This piece closes the bottom of a bench-top laboratory machine and ties its inner parts to a welded base of 30 mm square steel tubes, centred at y ±229 and at x ±560 and 350 mm (datum: middle of the base, x right, y rearward). M4 screws come down into it for two side frames (x ±560; y -190, -90, 10, 85), a rear panel (y 229; x -350, -150, 100, 400), a basin (x -528 and 392; y 68 and -234), a mains cover (x -524 and -386; y 178) and a cable clip (-490, 104), while a 40 mm blower draws room air from below round x 467, y -88. The tubes have 10 mm holes under the 14 screws that lie over them. The piece also bears an M4 earth stud on top at (-380, 130), which earths it and, through bare metal at their screws, both side frames. It must stay within x ±573.5 and y -246.5 to 250, bear occasional water, and is needed 200 times a year.

The tubes carry the machine, so the floor only has to span between them and hold screws. I take 2 mm DC01 sheet, laser-cut flat, welded to the tubes and powder coated with them against water. The coat leaves bare the earth stud and a 12 mm circle round it and round each of the eight frame screws, because paint there could cut the side frames off from earth. Plugs keep the coat out of all 19 nuts, as the frames' screws carry the earth too, and petroleum jelly, put on at assembly, keeps water off the bare steel.

At 0.7 mm pitch, M4 would find fewer than three threads in 2 mm. All 19 screw points are therefore 5.4 mm holes for self-clinching nuts, pressed in from below so that the top stays flat for the feet of the neighbours. They go in before the sheet is welded on, as 14 of them then sit in the tubes' holes, out of reach. The earth stud is a bought part too, welded onto the plain sheet before coating; it needs no hole, so the program does not show it.

Nine slots, 70 x 6 mm at 14 mm pitch, let in the blower's air. They open about 3,700 mm², nearly three times the blower's own circle of 1,257 mm², and the strips between them keep the sheet whole.

The outline is 1146 x 494.8 mm and leaves 0.5 mm to the front limit. The outer edges and the slots are broken by 0.3 mm, so that they do not cut the hands that fit it.

The part in FreeCAD (millimetres):

```python
"""Floor; z = 0 is the bench, 50 below its underside."""

import FreeCAD as App
import Part
from FreeCAD import Vector

SIDES = (1, -1)  # right, left
CLINCH = {3: (4.2, 6.3, 1.5), 4: (5.4, 7.9, 2), 5: (6.4, 8.7, 2)}  # self-clinching nuts: hole, body and its height
CLINCH_HOLE = {d: sizes[0] for d, sizes in CLINCH.items()}
WIDTH = 1250
DEPTH = 500
FOOT_H = 20
TUBE = 30
PLINTH_Y = 244
BASE = FOOT_H + TUBE
FRONT = -DEPTH / 2
BACK = DEPTH / 2
THICK = 2
THIN = 1.2
EDGE_BREAK = 0.3  # on the outer edges and the slots
CAP_W = 52
FRAME_OUT = WIDTH / 2 - CAP_W
FLANGE_X = 560
FRAME_FLOOR_Y = (-190, -90, 10, 85)
ROW_Y = -88
DRYER_X = 447
BASIN_X = (-540, 404)
BASIN_Y = -83
BASIN_FOOT_Y = 151
BASIN_FOOT_X = 12
SERVICE_Y = 216
SERVICE_SCREW_X = (-350, -150, 100, 400)
SERVICE_SCREW_Y = PLINTH_Y - TUBE / 2
MAINS_COVER_X = (-515, -395)
MAINS_COVER_Y = 140
MAINS_COVER_FOOT = 16
FLOOR_CLIP = (-490, 104)


FRAME_FEET = [(s * FLANGE_X, y) for s in SIDES for y in FRAME_FLOOR_Y]
SERVICE_FEET = [(x, SERVICE_SCREW_Y) for x in SERVICE_SCREW_X]
BASIN_FEET = [(x + s * BASIN_FOOT_X, BASIN_Y + t * BASIN_FOOT_Y) for x, s in zip(BASIN_X, SIDES) for t in SIDES]
MAINS_COVER_FEET = [(x - s * (MAINS_COVER_FOOT / 2 + 1), (MAINS_COVER_Y + SERVICE_Y) / 2) for x, s in zip(MAINS_COVER_X, SIDES)]
FLOOR_NUTS = [*FRAME_FEET, *SERVICE_FEET, *BASIN_FEET, *MAINS_COVER_FEET, FLOOR_CLIP]


def slot(x, y, length, width):
    """A slot along x through the sheet, centred on x, y."""
    r = width / 2
    h = length / 2 - r
    a = Vector(x - h, y - r, BASE)
    b = Vector(x + h, y - r, BASE)
    c = Vector(x + h, y + r, BASE)
    d = Vector(x - h, y + r, BASE)
    wire = Part.Wire([
        Part.LineSegment(a, b).toShape(),
        Part.Arc(b, Vector(x + h + r, y, BASE), c).toShape(),
        Part.LineSegment(c, d).toShape(),
        Part.Arc(d, Vector(x - h - r, y, BASE), a).toShape(),
    ])
    return Part.Face(wire).extrude(Vector(0, 0, THICK))


def floor_sheet():
    front = FRONT + 4
    floor = Part.makeBox(2 * FRAME_OUT, BACK - THIN - front, THICK, Vector(-FRAME_OUT, front, BASE))
    floor = floor.makeFillet(2, [e for e in floor.Edges if e.BoundBox.ZLength > THICK / 2])
    holes = [Part.makeCylinder(CLINCH_HOLE[4] / 2, THICK, Vector(x, y, BASE)) for x, y in FLOOR_NUTS]
    slots = [slot(DRYER_X + 20, ROW_Y + 14 * i, 70, 6) for i in range(-4, 5)]  # air for the dryer
    return floor.cut(holes + slots)


sheet = floor_sheet()

# the flat edges, without the full circles of the nut holes
edges = [e for e in sheet.Edges if e.BoundBox.ZLength < 0.01 and len(e.Vertexes) == 2]
result = sheet.makeChamfer(EDGE_BREAK, edges)
Part.show(result)
```
